Design the fixed shaft that carries an alternator's stator and turning housing on a mast, outdoors. Heights are from the stator's middle, up positive.

- Bearings, 30 mm bore: 21 to 37 mm (2.7 kN radial, carries the weight) and -37 to -21 mm (2.4 kN)
- Stator hub, 30 mm bore: -15 to 7.5 mm; 83 N m through an 8 x 7 x 20 key centred at -3.5 mm; DIN 471 circlip beneath
- Seal lips: near -39 and -43.5 mm; the seal slides on from below
- Mast socket, 30 mm bore: mouth at -54, ledge at -134 mm; M27 x 1.5 nuts below, with a tab washer (4.5 mm inner tab)
- 9 mm locking screw from the side at -89.5 mm
- Three 2.6 mm leads: in from the side at 14 mm, 90° round from the key, through a 10 mm liner, out at the bottom, kept dry

Bending reaches 166 N m at the socket's mouth. The housing's roof is at 42.5 mm.

Weather and a rubbing seal call for stainless, so it is turned from thick 304 tube, with the seats ground.

The shank is 30 g6 with a 16 mm bore for the leads. At the socket's mouth 166 N m gives 68 MPa, against a yield of about 205. A 36 mm collar from 7.5 to 21 mm carries the upper bearing on one face and stops the hub on the other. The 10.1 mm lead hole passes through this thicker part, in one wall only.

The keyway has round ends and a floor 11 mm from the axis. The circlip groove is 28.6 mm across, directly under the hub.

The locking screw's hole stops 9.5 mm from the axis, leaving 1.5 mm of wall over the bore, so the leads stay dry. Its rim is countersunk because the seal's lips pass over it. A 10 mm countersink would reach only 0.5 mm below the shank's crest, while the hole's sides lie 0.7 mm below it and would stay sharp enough to cut a lip. So the countersink is 11.5 mm across, which takes 0.4 mm off the sides too. A 5 mm slot along the thread takes the washer's tab. The top ends at 40 mm, 2.5 mm below the roof.

The part in build123d (millimetres):

```python
"""Shaft."""

from build123d import *

BEARING_W = 16
SEAT_Z = 37
CLIP_R, CLIP_T, CLIP_SLOT, SHIM_T, WAVE_H = 14.3, 1.5, 1.6, 1, 2
STOP_T = 1.5
BEARING_Z = SEAT_Z - BEARING_W
FOOT_Z = -BEARING_Z + STOP_T + WAVE_H + SHIM_T + CLIP_T  # the stator hub stands on the circlip
SHAFT_R = 15
SHANK_END = -134
SHAFT_END = -168
SHANK_R = SHAFT_R - 0.008  # 30 g6 for the mast socket, seal and bearings
THREAD_R = 13.5
SLOT_L, SLOT_W, SLOT_FLOOR = SHANK_END - SHAFT_END - 0.5, 5, 11
SIDE_HOLE_D, SIDE_HOLE_EDGE, SIDE_HOLE_Z = 9, 1.25, -89.5  # for the mast's locking screw
SIDE_HOLE_FLOOR = 9.5  # blind, so that neither rain nor the screw reaches the leads
BORE_R, SHAFT_TOP, COLLAR_R, COLLAR_Z, LEAD_HOLE_D, LEAD_Z = 8, 40, 18, 7.5, 10.1, 14
KEY_L = 20
KEY_W = 8
KEY_Z = -3.5
KEY_FLOOR = 11


def turned(*points):
    """A solid of revolution from (radius, height) corners."""
    with BuildPart(mode=Mode.PRIVATE) as solid:
        with BuildSketch(Plane.XZ):
            Polygon(*points, align=None)
        revolve()
    return solid.part


with BuildPart() as shaft:
    add(turned((BORE_R, SHAFT_END + 0.5), (BORE_R + 0.5, SHAFT_END), (THREAD_R - 1, SHAFT_END), (THREAD_R, SHAFT_END + 1),
               (THREAD_R, SHANK_END), (SHANK_R - 0.5, SHANK_END), (SHANK_R, SHANK_END + 1), (SHANK_R, FOOT_Z - CLIP_SLOT),
               (CLIP_R, FOOT_Z - CLIP_SLOT), (CLIP_R, FOOT_Z), (SHANK_R, FOOT_Z), (SHANK_R, COLLAR_Z),
               (COLLAR_R, COLLAR_Z), (COLLAR_R, BEARING_Z), (SHANK_R, BEARING_Z), (SHANK_R, SHAFT_TOP - 3),
               (SHANK_R - 1, SHAFT_TOP), (BORE_R + 0.5, SHAFT_TOP), (BORE_R, SHAFT_TOP - 0.5)))
    with BuildSketch(Plane.YZ.offset(SLOT_FLOOR)):  # for the washer's inner tab
        with Locations((0, SHAFT_END)):
            SlotOverall(2 * SLOT_L, SLOT_W, rotation=90)
    with BuildSketch(Plane.YZ.offset(KEY_FLOOR)):
        with Locations((0, KEY_Z)):
            SlotOverall(KEY_L, KEY_W, rotation=90)
    extrude(amount=SHAFT_R, mode=Mode.SUBTRACT)
    with BuildSketch(Plane.XZ.offset(-SIDE_HOLE_FLOOR)):
        with Locations((0, SIDE_HOLE_Z)):
            Circle(SIDE_HOLE_D / 2)
    with BuildSketch(Plane.XZ):
        with Locations((0, LEAD_Z)):
            Circle(LEAD_HOLE_D / 2)
    extrude(amount=-COLLAR_R - 1, mode=Mode.SUBTRACT)
    with Locations(Pos(0, SHANK_R, SIDE_HOLE_Z) * Rot(-90, 0, 0)):  # the seal's lips pass over this edge
        Cone(SIDE_HOLE_D / 2 + SIDE_HOLE_EDGE - 2, SIDE_HOLE_D / 2 + SIDE_HOLE_EDGE + 2, 4, mode=Mode.SUBTRACT)  # a 90 degree countersink

result = shaft.part
```
